In our gearmotor one compound gear has to spin freely on the output axle while the axle itself turns at a quarter of its speed. It slows the drive 4:1 coming in and 2:1 going out.

The axle is steel, 3 mm in diameter, with a knurled end whose crests reach 3 mm; the gear is slid on over it. Heights are from the gearbox's parting plane. A sleeve on the axle ends at -1.05 mm, and the output gear begins at 4.9 mm. On a parallel pin 11.2 mm away sit the driver, 9 teeth of module 0.5 with +0.4 shift from -2.8 to 1.6 mm, and the driven wheel, 20 teeth of module 0.75 with -0.3 shift from 2.9 to 4.6 mm. That wheel's 4.4 mm hub starts at 1.75 mm. Face teeth below reach up to -1.75 mm.

Torque with the car's wheel blocked is 0.02 N m, at 800 rpm unloaded. Greased. 20,000 a year.

The ratios fix 36 teeth for the incoming mesh and 10 for the outgoing one. Moulded acetal suits both and runs on greased steel without a bush.

The large wheel lies from -0.9 to 1.0 mm, between the face teeth below and the other hub above. Its profile shift of -0.4 answers the driver's +0.4, so the standard centres stay at 11.25 mm. The pin sits 0.05 mm closer, at 11.2 mm, which takes 0.04 mm of the 0.1 mm backlash. The small pinion takes the higher load, 20 / 3.75 = 5.3 N. On the driven wheel's 1.7 mm face, with a form factor of 0.25, that is about 17 MPa at the root. I shift it outward by 0.3, which leaves 1.5 mm of plastic between tooth root and bore.

The bore is 3.08 mm, so it slides over the knurl's crests and still runs true enough for the teeth. A 0.3 mm chamfer at the underside leads it on. End play is 0.15 mm at each face.

The part in CadQuery (millimetres):

```python
"""Second gear. Runs loose on the output core."""

import math
import cadquery as cq

CORE_D = 3
GEAR_RUN = 0.08
MODULE, LATER_MODULE = 0.5, 0.75  # of the two fast stages, and of the two that carry the torque
PRESSURE, BACKLASH, TIP_CUT = math.radians(20), 0.1, 0.08  # the pinions' tips are cut back by so many modules
FIRST_PAIR, LATER_PAIR = (9, 36), (10, 20)  # teeth, driver first: 4:1 coming in, 2:1 going out
FIRST_SHIFT = 0.4
LATER_SHIFT = 0.3
SECOND_Z = -0.9
OUTPUT_Z = 4.9
END_PLAY = 0.15
LEAD_IN = 0.3
SECOND_FACE = 1.9


def polar(radius, radians):
    return radius * math.cos(radians), radius * math.sin(radians)


def half_tooth(module, teeth, shift, radius):
    """Half the angle that an involute tooth spans at a radius."""
    pitch = module * teeth / 2
    thick = module * (math.pi / 2 + 2 * shift * math.tan(PRESSURE)) - BACKLASH / 2
    angle = math.acos(min(pitch * math.cos(PRESSURE) / radius, 1))
    return thick / (2 * pitch) + math.tan(PRESSURE) - PRESSURE - math.tan(angle) + angle


def wheel_of(module, teeth, shift, z_from, z_to, turn=0):
    """An involute wheel, one tooth on +x before the turn."""
    pitch, step = module * teeth / 2, 2 * math.pi / teeth
    root, tip = pitch - module * (1.25 - shift), pitch + module * (1 + shift - (TIP_CUT if teeth < 12 else 0))
    start = pitch * math.cos(PRESSURE)
    middle = (start + tip) / 2
    foot, waist, crest = (half_tooth(module, teeth, shift, r) for r in (start, middle, tip))
    outline = cq.Workplane("XY", origin=(0, 0, z_from)).moveTo(*polar(root, turn - step + foot))
    for at in (turn + k * step for k in range(teeth)):
        outline = (
            outline.lineTo(*polar(root, at - foot))
            .lineTo(*polar(start, at - foot))
            .threePointArc(polar(middle, at - waist), polar(tip, at - crest))
            .lineTo(*polar(tip, at + crest))
            .threePointArc(polar(middle, at + waist), polar(start, at + foot))
            .lineTo(*polar(root, at + foot))
        )
    return outline.close().extrude(z_to - z_from)


def later_pinion(z_from, z_to):
    """With a gap on +x and -x, where the next wheel has a tooth."""
    return wheel_of(LATER_MODULE, LATER_PAIR[0], LATER_SHIFT, z_from, z_to, math.pi / LATER_PAIR[0])


top = OUTPUT_Z - END_PLAY
gear = (
    wheel_of(MODULE, FIRST_PAIR[1], -FIRST_SHIFT, SECOND_Z, SECOND_Z + SECOND_FACE)
    .union(later_pinion(SECOND_Z + SECOND_FACE, top))
    .faces("<Z")
    .workplane(origin=(0, 0, 0))
    .hole(CORE_D + GEAR_RUN)
    .faces("<Z")
    .edges(cq.selectors.NearestToPointSelector((0, 0, SECOND_Z)))
    .chamfer(LEAD_IN)
)

result = gear
```
